- Joins shoulder and elbow of a 5 kg robot arm, on one side only. Datum: shoulder axis and the robot's middle plane.
- Shoulder hub: face 103 from the middle plane, Ø32 boss, eight M6 on Ø44.
- Elbow hub: axis 270 away and parallel, face at 96, Ø24 boss, eight M5 on Ø34.
- Each hub also has a Ø4 dowel on its screw circle, which stands 6 out of its face.
- Neighbours' round end faces: Ø146 at 68 (shoulder), Ø124 at 56 (elbow). They turn against this part, IP40.
- A moulded cover on six M3 screws closes the side away from the drives. Under it are two cable clips and an earth screw, all M4.
- A Ø12 cable bundle rolls round each drive's rim (Ø105 and Ø88.5), passes through this part and runs along it. Fitters must be able to lay it from the side.
- Each drive has a steel stop dog that reaches 12 past its hub face, at radii 36 to 48 and 28.5 to 40. The joints travel 235° and 285°. At each joint's zero a Ø3 gauge pin goes through this part into the dog, at radius 42 and 34.25.
- Crashes put 10 kN at radius 39 and 8.4 kN at radius 32.5 on this part, through crushable blocks that it carries.
- 1,000 a year.

Everything here can open to one side or the other: two round cups toward the drives, and a long pocket away from them for cables and plugs. So the arm is gravity die cast in A356 without any core, heat treated to T6 and milled in two set-ups.

The pocket has 5 mm walls, a 7 mm floor and one cross rib. The price of the open side is that a channel twists more than a closed box; its deflection has to be measured.

Under each hub the metal is 25 mm thick. That gives room for a stop groove 13 deep, in which the dog runs, and leaves 12 behind it. A web left standing in each groove backs the two crush blocks, opposite the middle of the dog's travel.

The cups leave 14 mm round the drives' rims for the 12 mm bundle, with rounded corners where it bears. Their lips stand 0.8 mm off the neighbours' faces.

The part in CadQuery (millimetres):

```python
"""Upper arm."""

import math
import cadquery as cq

ARM_L = 270
LIMITS = {"J2": (-100, 135), "J3": (-119, 166)}
DRAFT = 1.5
STOCK = 2
WALL = 5
LEAN = math.tan(math.radians(DRAFT))
LEAD_IN = 0.4
SEAM = 0.8  # between links that turn on each other: under the 1 mm of IP40
BARREL_Y = (-96, 68)
FLOOR_T = 10
ARM_ROWS = [(78, 73, 63, 560), (104, 75.1, 64.8, 900), (130, 76.5, 66, 1150)]
ARM_FACE, ARM_FLOOR = 128, 85  # the cover's seam; the pocket's floor
ARM_SCREWS = [(0, -70.5), (-61.5, 80), (61.5, 80), (-57, 200), (57, 200), (0, 330)]
ARM_CLIPS = [(-20, 88), (-20, 210)]
CLIP_Y = 122
ARM_RIB_Z, ARM_EARTH_X = 140, 14
DRUM_ROWS = [(-82, 59), (0, 63.5), (56, 62)]  # (y, radius) of the J3 barrel
ARM_LIPS = [(BARREL_Y[1] + SEAM, 71), (DRUM_ROWS[2][0] + SEAM, 62.5)]  # (y, radius) of the upper arm's rims that face the turret and the elbow
METRIC = {3: (0.5, 3.4, 5.5), 4: (0.7, 4.5, 7), 5: (0.8, 5.5, 8.5), 6: (1, 6.6, 10)}
PITCH, CLEAR = ({m: row[k] for m, row in METRIC.items()} for k in (0, 1))
DOWEL = (4, 12)
HUB_BOSS = 15
GROOVE_H = 13
ZERO_PIN = 3


class Gear:
    """A strain wave cup set. z runs from the back of its circular spline toward the output."""

    def __init__(self, od, length, bearing, land, seal, out_pcd, out_m, out_at, case_m, pilot, gap, pad):
        self.land, self.pilot, self.pad = land, pilot, pad
        self.out_pcd, self.out_m, self.out_at = out_pcd, out_m, out_at
        self.out = length + 4 + bearing[2] + 11
        case_d, case_pcd = od + 13 + case_m, od + 9
        self.case_d, self.track = case_d, (case_d + gap) / 2
        self.rim_d = case_pcd + METRIC[case_m][2] + 2.5  # the retainer's rim runs unbroken round its screw heads
        self.out_track = self.rim_d / 2 + 7
        self.groove_d, self.dog_ring = case_d - 5, (case_d - 7, seal + 2)


WINDOW_W = 13
LOOPS = {"J2": (120, -1), "J3": (280, 1)}  # angle of the tie on the output's side, and the way the legs run
WINDOW = (26, 64)
CUP_GAP = 14.25
GUTTER_R = 7
SIZE25 = Gear(od=85, length=32, bearing=(50, 80, 13), land=60, seal=70, out_pcd=44, out_m=6, out_at=(22.5, 45, 0), case_m=5, pilot=32,
              gap=14, pad=(39, 20, 34, 12))
SIZE20 = Gear(od=70, length=29, bearing=(40, 65, 10), land=45, seal=55, out_pcd=34, out_m=5, out_at=(22.5, 45, 0), case_m=4, pilot=24,
              gap=15, pad=(32.5, 10, 17, 10))
DRIVE_SCREWS = 8
BETWEEN_SCREWS = 180 / DRIVE_SCREWS
J2_Y = 43
J3_Y = 42


def polar(r, angle, x=0, y=0):
    return x + r * math.cos(math.radians(angle)), y + r * math.sin(math.radians(angle))


def lobed(lobes, inset=0):
    """The outline of arcs and tangents round circles (x, y, r), taken anticlockwise."""
    pairs = list(zip(lobes, lobes[1:] + lobes[:1]))
    normals = [math.degrees(math.atan2(b[1] - a[1], b[0] - a[0]) - math.acos((a[2] - b[2]) / math.dist(a[:2], b[:2]))) for a, b in pairs]

    def rim(lobe, angle):
        return polar(lobe[2] - inset, angle, *lobe[:2])

    outline = cq.Workplane("XY").moveTo(*rim(lobes[0], normals[-1]))
    for k, (a, b) in enumerate(pairs):
        start, end = normals[k - 1], normals[k]
        outline = outline.threePointArc(rim(a, start + (end - start) % 360 / 2), rim(a, end)).lineTo(*rim(b, end))
    return cq.Sketch().face(outline.close().val())


def waisted(r0, r1, waist, inset=0):
    """The upper arm's outline: two circles, joined by hollow arcs."""
    r0, r1, waist = r0 - inset, r1 - inset, waist + inset
    z = ((r0 + waist) ** 2 - (r1 + waist) ** 2 + ARM_L ** 2) / (2 * ARM_L)
    x = math.sqrt((r0 + waist) ** 2 - z ** 2)
    x0, z0 = x * r0 / (r0 + waist), z * r0 / (r0 + waist)
    x1, z1 = x * r1 / (r1 + waist), ARM_L + (z - ARM_L) * r1 / (r1 + waist)
    # middle of the hollow arc, whose centre is (x, z)
    dx, dz = (x0 + x1) / 2 - x, (z0 + z1) / 2 - z
    xm, zm = x + dx * waist / math.hypot(dx, dz), z + dz * waist / math.hypot(dx, dz)
    outline = (
        cq.Workplane("XY")
        .moveTo(-x0, z0)
        .threePointArc((0, -r0), (x0, z0))
        .threePointArc((xm, zm), (x1, z1))
        .threePointArc((0, ARM_L + r1), (-x1, z1))
        .threePointArc((-xm, zm), (-x0, z0))
        .close()
    )
    return cq.Sketch().face(outline.val())


def lofted(sections, ruled=False):
    """A body along y through sections (y, sketch), drawn in x and z."""
    sketches = [sketch.moved(cq.Location((0, 0, -y))) for y, sketch in sections]
    return cq.Workplane("XZ").placeSketch(*sketches).loft(ruled=ruled)


def drum(rows, x=0, z=0):
    """A round body along y through rows (y, radius)."""
    return (
        cq.Workplane("XY")
        .polyline([(0, rows[0][0]), *[(r, y) for y, r in rows], (0, rows[-1][0])])
        .close()
        .revolve(360, (0, 0, 0), (0, 1, 0))
        .rotate((0, 0, 0), (0, 1, 0), 200)
        .translate((x, 0, z))
    )


def hub_circle(g, z):
    first, step, _ = g.out_at
    return [(*polar(g.out_pcd / 2, first + k * step), z) for k in range(DRIVE_SCREWS)]


def hub_dowel(g, z):
    return [(*polar(g.out_pcd / 2, g.out_at[2]), z)]


def dog_middle(g, turn=0):
    return sum(g.dog_ring) / 4, BETWEEN_SCREWS + turn


class Holes:
    """A row of equal holes, each from its mouth down; out points out of the mouths."""

    def __init__(self, name, kind, mouths, out, d, depth, over=0.2):
        self.name, self.kind, self.mouths, self.out = name, kind, mouths, out
        self.d, self.depth, self.over = d, depth, over


def cutter(holes):
    """The room that one of these holes takes, from its mouth down."""
    r, depth = holes.d / 2, holes.depth

    def pointed(r, z):
        return [(r, -z), (0, -z - 0.364 * r)]

    if holes.kind == "tap":
        core = r - PITCH[holes.d] / 2
        below = [(r, -depth), (core, -depth), *pointed(core, depth + 2 * PITCH[holes.d])]
    elif holes.kind == "ream":
        below = [(r, -depth), (r - 0.1, -depth), *pointed(r - 0.1, depth + 0.6)]
    else:
        below = pointed(r, depth) if holes.kind == "drill" else [(r, -depth), (0, -depth)]
    mouth = [(r + LEAD_IN, holes.over), (r + LEAD_IN, 0), (r, -LEAD_IN)] if holes.kind == "seat" else [(r, holes.over), (r, 0)]
    return cq.Workplane("XZ").polyline([(0, holes.over), *mouth, *below]).close().revolve(360, (0, 0, 0), (0, 1, 0))


def sink(body, table):
    """Cuts each row of holes from the body."""
    for holes in table:
        room = cutter(holes).val()
        rooms = [room.moved(cq.Plane(mouth, (1, 0, 0), holes.out).location) for mouth in holes.mouths]
        body = body.cut(cq.Compound.makeCompound(rooms))
    return body


def moved(place, table):
    for holes in table:
        holes.mouths = [place.toWorldCoords(p).toTuple() for p in holes.mouths]
    return table


LEFT = (0, 1, 0)
RIGHT = (0, -1, 0)
J2_IN_ARM = cq.Plane((0, J2_Y, 0), (1, 0, 0), LEFT)
J3_IN_ARM = cq.Plane((0, J3_Y, ARM_L), (1, 0, 0), LEFT)
LOOP_TOP = {"J2": SIZE25.out + HUB_BOSS, "J3": SIZE20.out + HUB_BOSS}  # ends of the cable rooms, along each drive


def arm_outside():
    arm = lofted([(y, waisted(*row)) for y, *row in ARM_ROWS]).faces("<Y").edges().fillet(5)
    for z, (y, r) in zip((0, ARM_L), ARM_LIPS):
        arm = arm.union(drum([(y - STOCK, r), (y + 30, r + 30 * LEAN)], 0, z))
    return arm


def behind(g, angle, sense, distance):
    return angle - sense * math.degrees(distance / g.track)


def tie_holes(r, angle, z, out, d, depth, span=WINDOW_W):
    """A tie passes through both, and is drawn tight from the open side."""
    return Holes("cable tie", "drill", [(*polar(r + k * (span + 0.6 - d) / 2, angle), z) for k in (-1, 1)], out, d, depth)


def hub_floor(g, place, joint, turn, gutter=GUTTER_R, tie_d=3):
    """Holes of the floor that is bolted to an output hub."""
    (tie, _), top = LOOPS[joint], LOOP_TOP[joint]
    through = top - g.out + FLOOR_T + 3
    return moved(place, [
        Holes("hub pilot", "seat", [(0, 0, g.out)], RIGHT, g.pilot, through),
        Holes("hub screws", "drill", hub_circle(g, g.out), RIGHT, CLEAR[g.out_m], through),
        Holes("hub dowel", "ream", hub_dowel(g, g.out), RIGHT, DOWEL[0], 6.5),
        tie_holes(g.out_track, tie, top - gutter, RIGHT, tie_d, gutter + FLOOR_T + 2),
        Holes("zero pin", "ream", [(*polar(*dog_middle(g, turn)), g.out + GROOVE_H)], RIGHT, ZERO_PIN, HUB_BOSS - GROOVE_H + FLOOR_T + 2)])


def cable_window(g, place, joint, gutter=GUTTER_R):
    """The curved slot through the floor that is bolted to an output hub."""
    (tie, sense), top = LOOPS[joint], LOOP_TOP[joint]
    start, end = sorted(behind(g, tie, sense, d) for d in WINDOW)
    r, half, middle = g.out_track, WINDOW_W / 2, (start + end) / 2
    return (
        cq.Workplane(place)
        .workplane(offset=top - gutter)
        .moveTo(*polar(r + half, start))
        .threePointArc(polar(r + half, middle), polar(r + half, end))
        .threePointArc(polar(half, end + 90, *polar(r, end)), polar(r - half, end))
        .threePointArc(polar(r - half, middle), polar(r - half, start))
        .threePointArc(polar(half, start - 90, *polar(r, start)), polar(r + half, start))
        .close()
        .extrude(gutter + FLOOR_T + 2)
    )


ARM_HUBS = [(SIZE25, 0, J2_Y + SIZE25.out), (SIZE20, ARM_L, J3_Y + SIZE20.out)]  # gear, z of its axis, y of its boss
ARM_BOSSES = [*ARM_CLIPS, (ARM_EARTH_X, ARM_RIB_Z)]
J3_BACK = ARM_HUBS[1][2] + HUB_BOSS + FLOOR_T + 1
STOP_WEBS = [(SIZE25, J2_IN_ARM, -sum(LIMITS["J2"]) / 2), (SIZE20, J3_IN_ARM, sum(LIMITS["J3"]) / 2 - 90)]
ARM_HOLES = [
    *[Holes("hub seat", "flat", [(0, y - STOCK, z)], RIGHT, g.rim_d + 4, STOCK) for g, z, y in ARM_HUBS],
    *hub_floor(SIZE25, J2_IN_ARM, "J2", 0),
    *hub_floor(SIZE20, J3_IN_ARM, "J3", -90),
    Holes("J3 spot face", "flat", [(0, J3_BACK, ARM_L)], LEFT, 46, 1),
    Holes("clip and earth seats", "flat", [(x, CLIP_Y + 1, z) for x, z in ARM_BOSSES], LEFT, 16, 1),
    Holes("clip and earth screws", "tap", [(x, CLIP_Y, z) for x, z in ARM_BOSSES], LEFT, 4, 9),
    Holes("cover screws", "tap", [(x, ARM_FACE, z) for x, z in ARM_SCREWS], LEFT, 3, 7)]


def between_pads(g, angle, reach):
    """The wedge about the x axis that fits between two stop pads, lying at this angle to either side."""
    apex = g.pad[1] / 2 / math.sin(math.radians(angle))
    half = (reach - apex) * math.tan(math.radians(angle))
    return [(apex, 0), (reach, -half), (reach, half), (apex, 0)]


def stop_groove(g):
    return (
        cq.Sketch()
        .circle(g.groove_d / 2)
        .circle(g.land / 2, mode="s")
        .polygon(between_pads(g, g.pad[2], g.case_d), mode="s")
        .vertices()
        .fillet(3.2)
    )


def arm_pocket():
    """The pocket under the cover."""
    top = ARM_ROWS[-1][0]

    def between_hubs(y, row):
        r0, r1 = (r + 2 * (top - y) * LEAN for r in ARM_ROWS[0][1:3])
        return (
            waisted(*row, WALL)
            .push([(0, 0)])
            .circle(r0, mode="s")
            .push([(0, ARM_L)])
            .circle(r1, mode="s")
            .reset()
            .vertices()
            .fillet(4)
        )

    levels = (ARM_FLOOR, ARM_ROWS[1][0], top + 1)
    pocket = lofted([(y, between_hubs(y, row[1:])) for y, row in zip(levels, ARM_ROWS)], ruled=True)
    pocket = pocket.faces("<Y").edges().fillet(2)
    pocket = pocket.union(lofted([(y, lobed([(0, ARM_L, 60), (0, ARM_L - 45, 54)], (J3_BACK - y) * LEAN)) for y in (J3_BACK, top + 1)]))
    for x, z in ARM_SCREWS[1:]:
        pocket = pocket.cut(drum([(80, 7.5), (top + 2, 6)], x, z))
    for x, z in ARM_BOSSES:
        pocket = pocket.cut(drum([(80, 7.2), (CLIP_Y + 1, 6)], x, z))
    rib = (
        cq.Workplane("YZ")
        .polyline([(80, ARM_RIB_Z - 3), (116, ARM_RIB_Z - 2), (116, ARM_RIB_Z + 2), (80, ARM_RIB_Z + 3)])
        .close()
        .extrude(80, both=True)
    )
    return pocket.cut(rib)


def arm_cup(g, z, y):
    """The cup that takes a gear case."""
    floor, boss, wall = y + HUB_BOSS, g.rim_d / 2, g.rim_d / 2 + CUP_GAP
    return (
        drum([(50, wall + (floor - 50) * 0.02), (floor, wall)], 0, z)
        .faces(">Y")
        .edges()
        .fillet(GUTTER_R)
        .cut(drum([(y - STOCK, boss - HUB_BOSS * LEAN), (floor, boss)], 0, z))
    )


arm = arm_outside().cut(arm_pocket())
for hub in ARM_HUBS:
    arm = arm.cut(arm_cup(*hub))
arm = arm.cut(cq.Workplane("XY").box(300, 20, 600, centered=(True, False, True)).translate((0, ARM_FACE, ARM_L / 2)))
for z, (y, r) in zip((0, ARM_L), ARM_LIPS):
    arm = arm.cut(drum([(y - 5, r + 3), (y, r + 3)], 0, z))
arm = sink(arm, ARM_HOLES)
arm = arm.cut(cable_window(SIZE25, J2_IN_ARM, "J2")).cut(cable_window(SIZE20, J3_IN_ARM, "J3"))
for g, place, middle in STOP_WEBS:
    arm = arm.cut(
        cq.Workplane(place)
        .transformed(rotate=(0, 0, middle + BETWEEN_SCREWS + 180), offset=(0, 0, g.out))
        .placeSketch(stop_groove(g))
        .extrude(GROOVE_H)
    )

result = arm
```
